Inductive sensors on a beam must notice when a carriage nears either end of its stroke. The carriage carries a target for them at each side, two per machine and 400 a year.

Seen from the middle between its two M3 threads, which lie 10 mm apart along the travel in the flat top of the carriage:
- the top's rear edge is 12 mm behind;
- the sensors' faces are 17 mm behind, and look forward;
- the sensors reach from 13 to 29 mm below the top, and stand on the beam;
- they respond to steel within 4 mm.

A sensor switches as the target's leading edge reaches its middle. The carriage may then run on for up to 20 mm to its buffer, and the signal must last until there.

The sensors' range holds for steel, so the flag is laser-cut from 1.5 mm DC01, bent once and blackened.

Its upper leg lies on the carriage under two M3 screws, in 3.4 mm holes. The other leg hangs down behind the rear edge. Its outer face is 15 mm behind the holes, 2 mm from the sensors, which is half their range. Its inner face clears the carriage's edge by 1.5 mm.

The leg ends 22.5 mm below the top. It covers the upper 9.5 mm of the sensor's face and stays 6.5 mm above the beam.

The width is 26 mm, 20 of them because the carriage can travel that far after the sensor has switched. On a flag narrower than 20 mm the trailing edge would pass the sensor before the buffer, and the signal would drop.

But 20 mm alone would leave nothing in hand. At the buffer the trailing edge would stand just at the sensor's middle, where the signal drops, and the play in the screw holes or the buffer's give could carry it past. So the flag has 3 mm more at each side.

Its leading edge therefore comes 3 mm sooner, and the beam's designer is asked to set both end sensors 3 mm further out. They then still switch 20 mm before the buffer, and at the buffer the trailing edge is 6 mm short of the sensor's middle. Sensors left in place would switch 23 mm before the buffer, which leaves 3 mm in hand but costs the carriage 3 mm of free travel at each end.

The model, in CadQuery:

```python
"""Sensor flag. It lies on the carriage's flat top (the hood), z = 0, and hangs down behind it; x points to the rear."""

import cadquery as cq

CLEAR = {3: 3.4, 4: 4.5, 5: 5.5, 6: 6.6, 8: 9}
HOOD_T = 24
FLAG_W = 26  # the 20 that the carriage can run on after the sensor has switched, and 6 in hand

t = 1.5
flag = (
    cq.Workplane("XZ")
    .moveTo(-7, 0)
    .lineTo(HOOD_T / 2, 0)
    .tangentArcPoint((t, -t))
    .lineTo(HOOD_T / 2 + t, t - 24)
    .lineTo(HOOD_T / 2 + 2 * t, t - 24)
    .lineTo(HOOD_T / 2 + 2 * t, -t)
    .tangentArcPoint((-2 * t, 2 * t))
    .lineTo(-7, t)
    .close()
    .extrude(FLAG_W / 2, both=True)
    .faces(">Z")
    .workplane(origin=(0, 0, 0))
    .pushPoints([(0, -5), (0, 5)])
    .hole(CLEAR[3])
)

result = flag
```
